Design the carrier for two microswitches and a terminal board in a valve's signal box. It is wired on the bench, then lowered into the box. Positions are x, y in mm from the vertical shaft's axis.

- Supports, all level: posts with M4 threads at (±33, 12) and plain bosses at (±10.5, ±12.5). Under the switch and board holes, 10 mm is free from this level to the box floor.
- Shaft: carries cams sweeping 21 mm diameter, already fitted when the carrier comes down over them.
- Switches: stacked in a pair, with 3.1 mm holes through both at (20.6, 18.65) and (-1.6, 28.95).
- Terminal board: 3.2 mm holes at (±25, -18.5), on 6 mm spacers.
- Earth post at (0, -35), level with the supports: its 9 mm washer must sit on the post itself and is fitted last.
- Room: 87 mm round, narrowed to 80 mm across x.
- Loads: roller levers and the tightening of terminal screws. The cams are adjusted after assembly.
- Dry, sealed box. Yearly need: 3,000.

Everything mounts on one level, so a flat plate is enough. I laser cut it from 3 mm galvanised sheet, which needs no forming tool at 3,000 a year and no coating afterwards.

The switches and board screw into four M3 holes tapped in the plate, so there are no nuts to hold underneath. At 0.5 mm pitch, 3 mm of steel gives six turns of thread. These holes are drilled and tapped in a jig.

The outline is an 84 mm circle cut to 78 mm across x, which leaves at least 1 mm to the box all round. The 22 mm centre hole passes the cams with 0.5 mm a side.

Two 4.5 mm holes take the M4 screws. Their 0.5 mm of play does no harm, because the cams are set afterwards. The plate also rests on the four plain bosses, two of which support it near the board when terminal screws are pressed down.

A 12 mm slot, open to the edge, leaves 1.5 mm round the earth washer, so the washer clamps on the post and not on the plate.

The part in CadQuery (millimetres):

```python
"""Switch plate."""

import cadquery as cq

SIDES = (1, -1)
SHAFT_HOLE = 22
PLATE_D = 84
PLATE_W = 78
PLATE_T = 3
POSTS = ((33, 12), (-33, 12))
BOARD_Y = -18.5
BOARD_HOLES = 50
SWITCH_AT = (9.5, 23.8)
SWITCH_HOLES = ((-11.1, 5.15), (11.1, -5.15))
SCREW_D = 3

SWITCH_SCREWS = [(SWITCH_AT[0] - x, SWITCH_AT[1] - y) for x, y in SWITCH_HOLES]
BOARD_SCREWS = [(s * BOARD_HOLES / 2, BOARD_Y) for s in SIDES]

plate = (
    cq.Workplane("XY")
    .circle(PLATE_D / 2)
    .extrude(PLATE_T)
    .intersect(cq.Workplane("XY").rect(PLATE_W, 2 * PLATE_D).extrude(PLATE_T))
    .faces(">Z")
    .workplane(origin=(0, 0, 0))
    .hole(SHAFT_HOLE)
    .pushPoints(POSTS)
    .hole(4.5)
    .pushPoints([(0, -PLATE_D / 2)])  # clears the earth post
    .slot2D(26, 12, 90)
    .cutThruAll()
    .pushPoints(SWITCH_SCREWS + BOARD_SCREWS)
    .hole(SCREW_D)
)

result = plate
```
